A bedside chest with brass handles has bands around its front corners, in the style of travelling furniture. This one wraps the corner where a rail or the bottom board meets the side.

- The corner is square, with its vertical edge eased to a 1.5 mm radius.
- The rails are 16 mm high and the bottom board 15 mm; drawers move directly above and below the rails, so the band must stay within those heights. The board's long front edges are eased to a 1.5 mm radius too, which leaves 12 mm of its face flat.
- The wood has pilots on the centreline for 2.5 mm countersunk screws with 5 mm heads: in front at 7.5 and 33.5 mm from the corner, on the side at 16 and 33.5 mm.
- It may stand no more than 3 mm proud, with no edge or screw head that catches bedding.
- It takes knocks in use and cleaning.
- The same piece should serve both corners. Ten per chest: 3,000 a year.

Knocks and looks both point to sheet brass. C260 bends well, and 1.5 mm is thick enough to countersink: a 5 mm head over a 3 mm hole sinks 1 mm and leaves a 0.5 mm land.

The band is 12 mm high, like the flat of the board's face, so it leaves 1.5 mm of wood showing above and below on the 15 mm board and 2 mm on the rails. A band of 14 mm would overhang that flat by 1 mm above and below, and the slit of about 0.4 mm behind each edge could catch bedding. Each leg is 43.5 mm long, 10 mm past its last screw. The inside of the bend has a 1.5 mm radius, matching the eased wood, so the strap lies tight.

All holes are on the centreline. Turned over, the strap therefore fits the opposite corner, and one blank covers all 3,000. That is still few for a die, so it is laser-cut and bent once, then countersunk, polished and lacquered. Left square, its outer edges and the corners of its legs would catch bedding, as they stand 1.5 mm proud of the wood. The blank's corners are therefore cut to a 1 mm radius, and the outer edges rounded to 0.5 mm before polishing.

The part in FreeCAD (millimetres):

```python
"""Strap. Origin: the corner of the wood. Turned over, it serves on the right."""

import FreeCAD as App
import Part
from FreeCAD import Vector

EASE = 1.5  # radius of the eased edges, and inside the brass that is bent round them
TRIM_D = 2.5
TRIM_CLEAR = 3
BRASS = 1.5
STRAP_H = 12  # the flat of the bottom board's face
CORNER_R, EDGE_R = 1, 0.5  # corners of the legs, and outer edges: bedding must not catch on them
STRAP_LEG, STRAP_FRONT = 43.5, (7.5, 33.5)
STRAP_SIDE = (16, STRAP_FRONT[1])  # screws of the side leg; the first passes behind the front screw


def nearest_edge(shape, x, y, z):
    """The edge whose middle lies nearest to the point."""
    point = Vector(x, y, z)
    return min(shape.Edges, key=lambda e: e.CenterOfMass.distanceToPoint(point))


def screw_seats(body, points, direction, screw, clearance, depth):
    """Clearance holes with the 90 degree countersink of a DIN 7997 wood screw."""
    tools = []
    for p in points:
        tools.append(Part.makeCylinder(clearance / 2, depth, p, direction))
        tools.append(Part.makeCone(screw, 0, screw, p, direction))
    return body.cut(tools[0].multiFuse(tools[1:]))


z = STRAP_H / 2
outline = [(-BRASS, -BRASS), (STRAP_LEG, -BRASS), (STRAP_LEG, 0), (0, 0), (0, STRAP_LEG), (-BRASS, STRAP_LEG)]
profile = Part.makePolygon([Vector(x, y, -z) for x, y in outline + outline[:1]])
strap = Part.Face(profile).extrude(Vector(0, 0, STRAP_H))
strap = strap.makeFillet(EASE, [nearest_edge(strap, 0, 0, 0)])
strap = strap.makeFillet(EASE + BRASS, [nearest_edge(strap, -BRASS, -BRASS, 0)])

# ends of the legs
corners = [nearest_edge(strap, STRAP_LEG, -BRASS / 2, h) for h in (-z, z)]
corners += [nearest_edge(strap, -BRASS / 2, STRAP_LEG, h) for h in (-z, z)]
strap = strap.makeFillet(CORNER_R, corners)

# outer faces; the rounding runs on round the bend and the ends
strap = strap.makeFillet(EDGE_R, [nearest_edge(strap, STRAP_LEG / 2, -BRASS, z)])

front = [Vector(x, -BRASS, 0) for x in STRAP_FRONT]
side = [Vector(-BRASS, y, 0) for y in STRAP_SIDE]
strap = screw_seats(strap, front, Vector(0, 1, 0), TRIM_D, TRIM_CLEAR, BRASS)
strap = screw_seats(strap, side, Vector(1, 0, 0), TRIM_D, TRIM_CLEAR, BRASS)

result = strap
Part.show(result)
```
